Job: cool a white LED and serve as the core of a small studio lamp. There are two lamps per stand, so 10 a year.

The datum is the LED's centre on the lower face; x runs along the lamp.

- **LED:** a 20 mm star board, 2.1 W, held by M3 screws at x = ±9.5 that enter 6.4 mm. Two wires pass upward 9.5 mm from the centre, at 120° and 240° from x, each in a silicone sleeve 2.6 mm across that presses into its hole.
- **Strap on top:** M3 screws at x = 2.5 and 9.5 that enter 5 mm.
- **Cable tie on top:** one M4 screw at x = −25.
- **Softbox:** an elastic cuff grips round the outside and closes off the sides. There is room for 70 × 36 mm, and the cuff reaches 22 mm above the LED's face.

Only the top is open to room air at 25 °C. Keep the LED's board below 70 °C when it's left on.

Heat can only leave upward, so the shape is a finned bar with its fins on top. A length of 6063-T6 extrusion is sawn off, drilled and tapped.

The piece is 66 × 34 × 15 mm. A 5 mm base spreads the heat. A solid rib 12 mm wide runs along the middle at full height, because all the threads lie on that line; it gives them 15 mm of metal. The hole at x = 9.5 serves a screw from each side, and 6.4 + 5 mm leaves them apart.

Two fins of 1.6 mm stand on each side of the rib. The top surface measures about 114 mm across its contour, times 66 mm, or 0.0075 m². At 8 W/m²K, 2.1 W raises it by 2.1/(0.0075 × 8) = 35 K, to 60 °C. That is the best case, since air moves slowly between the fins: the gaps are only 4.7 and 3.1 mm wide, and the cuff shuts their ends. If the air in them stands still, only the flat outline counts, 66 × 34 mm or 0.0022 m². At 10 W/m²K the rise is then 2.1/(0.0022 × 10) = 95 K, to 120 °C, far above the limit of 70 °C. The strap draws off some heat that neither sum counts.

So the limit isn't shown to be met. A lamp needs a test at 2.1 W with its cuff on, until its temperature settles. Until one stays below 70 °C, hold the LED to 0.3 A, or 0.9 W at 3 V: 0.9/(0.0022 × 10) = 41 K, to 66 °C.

The 2.5 mm wire holes pass through the thin base between rib and fins. The long straight sides give the cuff its grip.

The part in CadQuery (millimetres):

```python
"""Lamp heat sink."""

import math
import cadquery as cq

M3 = (3, 0.5)
M4 = (4, 0.7)
SINK_L = 66
SINK_W = 34
SINK_H = 15
SINK_BASE = 5
SINK_RIB, SINK_FIN, SINK_FIN_AT = 12, 1.6, 11.5
STAR_NOTCH_R = 9.5
LEAD_HOLE_D = 2.5
STRAP_BOLTS, CORE_TIE_AT = (STAR_NOTCH_R, 2.5), -25


def polar(radius, angle, centre=(0, 0)):
    return centre[0] + radius * math.cos(math.radians(angle)), centre[1] + radius * math.sin(math.radians(angle))


SINK_SPOTS = [(x, 0) for x in (*STRAP_BOLTS, -STAR_NOTCH_R)]
SINK_LEADS = [polar(STAR_NOTCH_R, a) for a in (120, 240)]
SINK_FINS = [(side * y, 0) for side in (-1, 1) for y in (SINK_FIN_AT, (SINK_W - SINK_FIN) / 2)]

sink = (
    cq.Workplane("YZ")
    .rect(SINK_W, SINK_BASE, centered=(True, False))
    .extrude(SINK_L / 2, both=True)
    .pushPoints([(0, 0)])
    .rect(SINK_RIB, SINK_H, centered=(True, False))
    .extrude(SINK_L / 2, both=True)
    .pushPoints(SINK_FINS)
    .rect(SINK_FIN, SINK_H, centered=(True, False))
    .extrude(SINK_L / 2, both=True)
    .edges("|X")
    .fillet(0.5)
)

result = (
    sink.copyWorkplane(cq.Workplane("XY", origin=(0, 0, SINK_H)))
    .pushPoints(SINK_SPOTS)
    .hole(M3[0])
    .pushPoints(SINK_LEADS)
    .hole(LEAD_HOLE_D)
    .pushPoints([(CORE_TIE_AT, 0)])
    .hole(M4[0])
)
```
